One distance piece is to serve two places on an aircraft tug. Ten hold sheet guards 58 mm off the frame, clear of a drive chain. Three hold a small gearmotor, with its 2 mm guard under it, 58 mm above its platform. All are clamped by M10 screws along their axis.

The motor's pinion pushes sideways with up to 4.9 kN, halfway up the three pieces. With the motor's own torque, the worst-placed one takes about 3.0 kN. It must not rock or loosen. The screw clamps with about 27 kN.

The pinion's teeth pass 20 mm from the nearest screw's axis. Expect rain and road salt. At 13 a tug we need 520 a year.

At 520 a year this should come quickly off a bar lathe, so it is a plain sleeve in free-cutting steel 11SMnPb30, zinc plated. It is 58 long, with an 11 bore for the M10 screw.

The motor sets the outside diameter. A side load of 3.0 kN bends a piece held at both ends by 3.0 × 58 / 2 = 87 N m. At 25 outside, a 27 kN clamp keeps the end faces fully closed up to about 100 N m, so the joint doesn't gape. The clamp itself presses the 396 mm² section with only 68 MPa.

A radius of 12.5 leaves more than 7 to the pinion's teeth. All edges are broken by 0.5, so no burr holds the faces apart. The guards need far less, but sharing one length and diameter avoids a second part.

The model, in build123d:

```python
"""Spacer."""

from functools import cache
from build123d import *

CLEAR = {4: 4.5, 5: 5.5, 6: 6.6, 8: 9, 10: 11, 12: 13.5, 14: 15.5, 16: 17.5}
SPACER_L = 58


def outline(*points):
    """A flat face through (x, y) points; a third number rounds that corner."""
    with BuildSketch() as sketch:
        area = sum(a[0] * b[1] - b[0] * a[1] for a, b in zip(points, points[1:] + points[:1]))
        Polygon(*[p[:2] for p in (points if area > 0 else points[::-1])], align=None)
        for x, y, r in (p for p in points if len(p) > 2):
            fillet(sketch.vertices().sort_by_distance((x, y, 0))[0], r)
    return sketch.sketch


def turned(*profile, mode=Mode.ADD):
    """Revolves (radius, z) points about z."""
    revolve(Plane.XZ * outline(*profile), Axis.Z, mode=mode)


def bushing(outer, inner, length, edge=0.5):
    """The section of a plain sleeve with broken edges: its outside and its bore."""
    return ([(outer / 2 - edge, 0), (outer / 2, edge), (outer / 2, length - edge), (outer / 2 - edge, length)],
            [(inner / 2 + edge, 0), (inner / 2, edge), (inner / 2, length - edge), (inner / 2 + edge, length)])


def sleeve(outside, inside):
    with BuildPart() as piece:
        turned(*outside, *inside[::-1])
    return piece.part


SPACER_SECTION = bushing(25, CLEAR[10], SPACER_L)


@cache
def make_spacer():
    return sleeve(*SPACER_SECTION)


result = make_spacer()
```
